- Carries both front wheels, both arms and the head's return spring under the nose of a 660 g toy car.
- Datum: x from the mid-plane, y from the rear axle (ahead is negative), z from the floor, in mm.
- Chassis: flat at z 31, with two 2.6 mm screws at x ±9 and two 4.1 mm holes at x ±16.5, all at y -149.
- Axles: 4 mm steel pins at y -149, z 25.5, to be held firmly; inner ends at x ±25.3.
- Shoulders: 8 mm square sockets round the axles, x 38 to 43, turned 10 degrees. The arms mustn't rattle.
- Spring: 9 mm outside, 7.2 inside, standing at y -172.5, z 24. It presses with 13.8 N, and 23 N when the head is fully down.
- The lowered head must stop along a line from (y -161.1, z 30.0) to (-155.1, 32.8), at x ±27.6.
- Landing from the reared pose releases 0.24 J.
- Clear 8 mm door strips.
- 60,000 a year; two mould slides at most.

The member is a downward-open ABS channel, 76 mm long, 14 wide and 15 high, with 1.8 mm walls. It is injection moulded, and the two permitted slides form its square ends and the axle bores.

The bores are 3.95 mm for the 4 mm pins and 17.7 mm deep. Their floors set how far the pins go in. The square ends are 0.08 mm oversize, so the shoulders press on without play. Two 4 mm pegs square the member to the chassis, and the screws only clamp.

A hollow tongue, 10.6 mm wide and 8 deep, reaches forwards under the spring. With the head down it bends by 23 N x 16.5 mm = 380 N mm; its section modulus of about 42 mm³ gives 9 MPa at the root, low for ABS. A 6.8 mm peg centres the spring.

The screw wells run on down as skids, 9 mm from the floor. Two sloped pads take the lowered head.

The model, in CadQuery:

```python
"""Cross member."""

import math
import cadquery as cq

WALL = 1.8
THIN = 1.5
DRAFT, PIN_DRAFT = 0.8, 0.6
FAR = 300
CLEAR_D = 2.9
PRESS = 0.08
TIGHT = 0.05
FRONT_R = 25.5
WHEELBASE = 149
NOD_Y, NOD_Z, NOD = -154, 47, 25
JAW_Z = 40  # the skull stands on the jaw here
SKULL_EDGE = ((-210, 95), (-149.3, 95), (-149.3, 81), (-152, 79), (-161, 75.5), (-166, 73), (-164, 70), (-170.5, 66), (-169, 61), (-159, 65), (-154, 62.3),
              (-143.5, 62), (-141, 55), (-143, 46), (-151, 38), (-161, 34.6), (-167.6, 34.6), (-167.7, JAW_Z), (-210, JAW_Z))
HEAD_SPRING = dict(outer=9, wire=0.9, coils=9, fitted=23, free=34.5)
NECK_Y, NECK_Z, PEG_D, PEG_H = -172.5, NOD_Z - HEAD_SPRING["fitted"], 6.8, 2.5  # the spring's lower seat, and the pegs in its ends
NECK_W = 10.6
SHOULDER_LEAN = 10
SHOULDER_OUT = 43
STRUT_IN = 38
FRONT_SEAT = 63
AXLE_D = 4
AXLE_L = 38
END_FLOAT = 0.3
NOSE_Z = 31
TUB = 2
BEAM_Y, BEAM_W, BEAM_Z, BEAM_SCREW_X, FOOT_Z, SKID_D = -WHEELBASE, 14, 16, 9, 9, 11.4  # the front cross member
DOWEL_X, DOWEL_D = 16.5, 4  # two pegs square it to the chassis
SPIGOT, BEAM_BORE_IN, NOD_STOP_X = 8, FRONT_SEAT + END_FLOAT - AXLE_L, 27.6  # each axle is pressed in to the floor of its bore


def slope(angle):
    return math.tan(math.radians(angle))


def block(x, y, length, width, start, end, draft):
    """A rectangular block, length by width at start; with draft it narrows on its way."""
    if draft < 0:
        wider = 2 * abs(end - start) * slope(-draft)
        return block(x, y, length + wider, width + wider, end, start, -draft)
    return cq.Workplane("XY", origin=(x, y, start)).rect(length, width).extrude(end - start, taper=draft)


def post(x, y, d, start, end, draft=DRAFT):
    """A round boss or core pin, d across at start; it narrows towards its end."""
    high = abs(end - start)
    cone = cq.Solid.makeCone(d / 2, d / 2 - high * slope(draft), high, cq.Vector(x, y, start), cq.Vector(0, 0, end - start))
    return cq.Workplane(obj=cone)


def tongue(wall, root):
    """The tongue under the head's spring, or with a wall the hollow in it."""
    width, tip = NECK_W - 2 * wall, NECK_Y - NECK_W / 2 + wall
    return (
        cq.Workplane("XY", origin=(0, 0, BEAM_Z))
        .polyline([(width / 4, tip), (width / 2, tip + width / 4), (width / 2, root),
                   (-width / 2, root), (-width / 2, tip + width / 4), (-width / 4, tip)])
        .close()
        .extrude(NECK_Z - wall - BEAM_Z, taper=1)
    )


end, barrel = STRUT_IN - 0.05, AXLE_D + 3

# the hollow of the beam, around the axles' barrels and their ribs
barrels = (
    cq.Workplane("YZ", origin=(BEAM_BORE_IN - 1, BEAM_Y, FRONT_R))
    .circle(barrel / 2)
    .extrude(end - BEAM_BORE_IN + 1)
    .union(block((BEAM_BORE_IN + end) / 2, BEAM_Y, end - BEAM_BORE_IN + 1, barrel, FRONT_R, NOSE_Z, -1))
    .union(block(BEAM_BORE_IN - 1, BEAM_Y, WALL, BEAM_W, BEAM_Z, NOSE_Z, -PIN_DRAFT))
    .mirror("YZ", union=True)
)
room = block(0, BEAM_Y, 2 * (end - WALL), BEAM_W - 2 * WALL, BEAM_Z, NOSE_Z - WALL, 1).cut(barrels)

beam = (
    block(0, BEAM_Y, 2 * end, BEAM_W, BEAM_Z, NOSE_Z, 1)
    .faces(">Z")
    .edges("|X")
    .chamfer(1)
    .union(tongue(0, BEAM_Y - BEAM_W / 2 + 1))
    .cut(tongue(THIN, BEAM_Y - BEAM_W / 2))
    .cut(room)
)

# the screw wells reach down as skids
skids = post(BEAM_SCREW_X, BEAM_Y, SKID_D, NOSE_Z - 1, FOOT_Z).mirror("YZ", union=True)
beam = beam.union(skids).faces("<Z").edges().fillet(1.2)

# the peg that stands in the lower end of the head's spring
beam = beam.union(post(0, NECK_Y, PEG_D, NECK_Z, NECK_Z + PEG_H, 5))

# the square ends clock the shoulders, which the front wheels' hubs keep on
spigots = (
    cq.Workplane("YZ", origin=(STRUT_IN - 1, BEAM_Y, FRONT_R))
    .rect(SPIGOT + PRESS, SPIGOT + PRESS)
    .extrude(SHOULDER_OUT - STRUT_IN + 1, taper=PIN_DRAFT)
    .rotate((0, BEAM_Y, FRONT_R), (1, BEAM_Y, FRONT_R), 90 + SHOULDER_LEAN)
    .mirror("YZ", union=True)
)
beam = beam.union(spigots)

dowels = (
    cq.Workplane("XY", origin=(DOWEL_X, BEAM_Y, NOSE_Z))
    .circle(DOWEL_D / 2)
    .extrude(TUB)
    .faces(">Z")
    .chamfer(0.5)
    .mirror("YZ", union=True)
)
beam = beam.union(dowels)

# the nodding head comes to rest on these
nod = cq.Location((0, NOD_Y, NOD_Z)) * cq.Location((0, 0, 0), (1, 0, 0), NOD) * cq.Location((0, -NOD_Y, -NOD_Z))
cheek = [(nod * cq.Location((0, y, z))).toTuple()[0][1:] for y, z in (SKULL_EDGE[-3], SKULL_EDGE[-4])]
under_cheek = (
    cq.Workplane("YZ")
    .polyline([(-FAR, cheek[0][1]), *cheek, (FAR, cheek[-1][1]), (FAR, -FAR), (-FAR, -FAR)])
    .close()
    .extrude(FAR, both=True)
)
stops = block(NOD_STOP_X, NOD_Y - 3.4, 3.4, 6, BEAM_Z, 40, PIN_DRAFT).intersect(under_cheek).mirror("YZ", union=True)
beam = beam.union(stops)

# the peg's core, the screw wells and the axles' bores
core = post(0, NECK_Y, PEG_D - 2.6, NECK_Z - THIN - 0.5, NECK_Z + PEG_H - 1.2, 5)
wells = post(BEAM_SCREW_X, BEAM_Y, SKID_D - 3.8, FOOT_Z, NOSE_Z - WALL).mirror("YZ", union=True)
lead_in = cq.Solid.makeCone(
    (AXLE_D + 0.8) / 2, (AXLE_D + 0.8) / 2 - 0.8 * slope(30), 0.8, cq.Vector(SHOULDER_OUT, BEAM_Y, FRONT_R), cq.Vector(-1, 0, 0)
)
bores = (
    cq.Workplane("YZ", origin=(BEAM_BORE_IN, BEAM_Y, FRONT_R))
    .circle((AXLE_D - TIGHT) / 2)
    .extrude(50 - BEAM_BORE_IN)
    .union(cq.Workplane(obj=lead_in))
    .mirror("YZ", union=True)
)
screws = (
    cq.Workplane("XY", origin=(0, BEAM_Y, 20))
    .pushPoints([(BEAM_SCREW_X, 0), (-BEAM_SCREW_X, 0)])
    .circle(CLEAR_D / 2)
    .extrude(20)
)
beam = beam.cut(core).cut(wells).cut(bores).cut(screws)

result = beam
```
